We need the piece that joins a power chuck's body to an A2-6 lathe spindle. The datum is the floor of the body's rear recess, and depths run toward the spindle.

1. Body: 170 H6 recess, 5 mm deep, with three M6 threads on 150 mm at 60, 180 and 300°. These only hold the piece until the chuck is mounted.
2. Spindle, ISO 702-1: taper 106.375 mm at the flange, 7°7′30″ a side, nose 14 mm long. Six M12 bolts on 133.4 mm, 15° either side of 60, 180 and 300°, clamp everything. A 19.05 mm drive button stands on the same circle at 15°.
3. A 107.8 mm ring inside the chuck comes 2 mm past the datum and must stay 1 mm clear of the nose.
4. The plunger, 123.94 mm across, stops against this piece under 34 kN.
5. Mounted run-out is at most 0.03 mm; 1,500 a year.

The thickness follows from the stack: 2 mm for the ring, 1 mm clear and 14 mm for the nose make 17 mm.

A ring forging of 42CrMo4 avoids boring out a hole of more than 100 mm from solid. It is turned, drilled and hardened. Taper, faces and outside are then ground, since hardening distorts the ring. Taper and back face are ground to a spindle gauge, because taper and flange must seat together to hold the run-out.

The outside is 169.98 mm, a close fit in the register. But an H6 recess may be up to 0.025 mm over 170 mm, so the play is 0.02 to 0.045 mm, and a body pushed hard to one side runs out by as much. The fit alone therefore doesn't hold 0.03 mm. At assembly the piece must be tapped across until its taper runs true to the body's rim within 0.02 mm, and only then are the M6 screws tightened. A front recess of 109 x 2.5 mm takes the ring with 0.5 mm to spare in depth, and leaves a flat face outside it for the plunger to stop on. The drive button has a 19.5 mm pocket, 8 mm deep. The M6 heads sit in 7 mm counterbores, 1 mm below the back face, so they cannot hold it off the spindle. The six bolt holes are 13 mm.

CAD program (build123d, mm):

```python
"""Adapter.

z = 0 is the chuck's front face: the datum, the recess floor, lies at z = -86, and the spindle toward -Z.
Angles run from +X toward +Y.
"""

from math import cos, radians, sin, tan
from build123d import *

JAWS = 3
JAW_ANGLES = [k * 360 / JAWS for k in range(JAWS)]
BETWEEN = 180 / JAWS
MID_ANGLES = [a + BETWEEN for a in JAW_ANGLES]
STROKE = 16
EDGE = 0.5
RECESS_D, RECESS_Z = 170, -86  # power chuck recess 170 H6 x 5
BOLT_CIRCLE = 133.4
BOLT_D = 13
BOLT_ANGLES = [a + side * 15 for a in MID_ANGLES for side in (-1, 1)]
NUT_BACK = -72
RING_D = 108
RING_BACK = NUT_BACK
ADAPTER_D, ADAPTER_BACK = RECESS_D - 0.02, -103
TAPER_D, TAPER = 106.375, 7.125  # ISO 702-1 A2-6 short taper
TAPER_SMALL_D = TAPER_D - 2 * (RECESS_Z - ADAPTER_BACK) * tan(radians(TAPER))
RING_ROOM_D, RING_ROOM_Z = RING_D + 1, RING_BACK - STROKE - 0.5
BUTTON_D, BUTTON_DEPTH, BUTTON_ANGLE = 19.5, 8, BOLT_ANGLES[0] - 30  # for the 19.05 drive button
ADAPTER_CIRCLE = 150
ADAPTER_HOLE_D, ADAPTER_SINK_D, ADAPTER_SINK = 6.6, 11, 7
UP = (Align.CENTER, Align.CENTER, Align.MIN)


def on_circle(d, angles):
    return [(d / 2 * cos(radians(a)), d / 2 * sin(radians(a))) for a in angles]


def from_back(z, points):
    return [Pos(x, y, z) * Rot(180, 0, 0) for x, y in points]


def rims(part, d, *heights):
    """The circular edges of that diameter at those heights."""
    return [e for e in part.edges().filter_by(GeomType.CIRCLE)
            if abs(2 * e.radius - d) < 1e-3 and any(abs(e.arc_center.Z - z) < 1e-3 for z in heights)]


with BuildPart() as adapter:
    with BuildSketch(Plane.XZ):
        Polygon((TAPER_SMALL_D / 2, RECESS_Z), (TAPER_D / 2, ADAPTER_BACK), (ADAPTER_D / 2, ADAPTER_BACK),
                (ADAPTER_D / 2, RECESS_Z), align=None)
    revolve(axis=Axis.Z)
    chamfer(rims(adapter, ADAPTER_D, RECESS_Z, ADAPTER_BACK), 2 * EDGE)
    chamfer(rims(adapter, TAPER_D, ADAPTER_BACK), EDGE)
    with Locations((0, 0, RING_ROOM_Z)):
        Cylinder(RING_ROOM_D / 2, RECESS_Z - RING_ROOM_Z, align=UP, mode=Mode.SUBTRACT)
    fillet(rims(adapter, RING_ROOM_D, RING_ROOM_Z), EDGE)
    with Locations(from_back(ADAPTER_BACK, on_circle(BOLT_CIRCLE, BOLT_ANGLES))):
        Hole(BOLT_D / 2)
    with Locations(from_back(ADAPTER_BACK, on_circle(BOLT_CIRCLE, [BUTTON_ANGLE]))):
        Hole(BUTTON_D / 2, BUTTON_DEPTH)
    with Locations(from_back(ADAPTER_BACK, on_circle(ADAPTER_CIRCLE, MID_ANGLES))):
        CounterBoreHole(ADAPTER_HOLE_D / 2, ADAPTER_SINK_D / 2, ADAPTER_SINK)

result = adapter.part
```
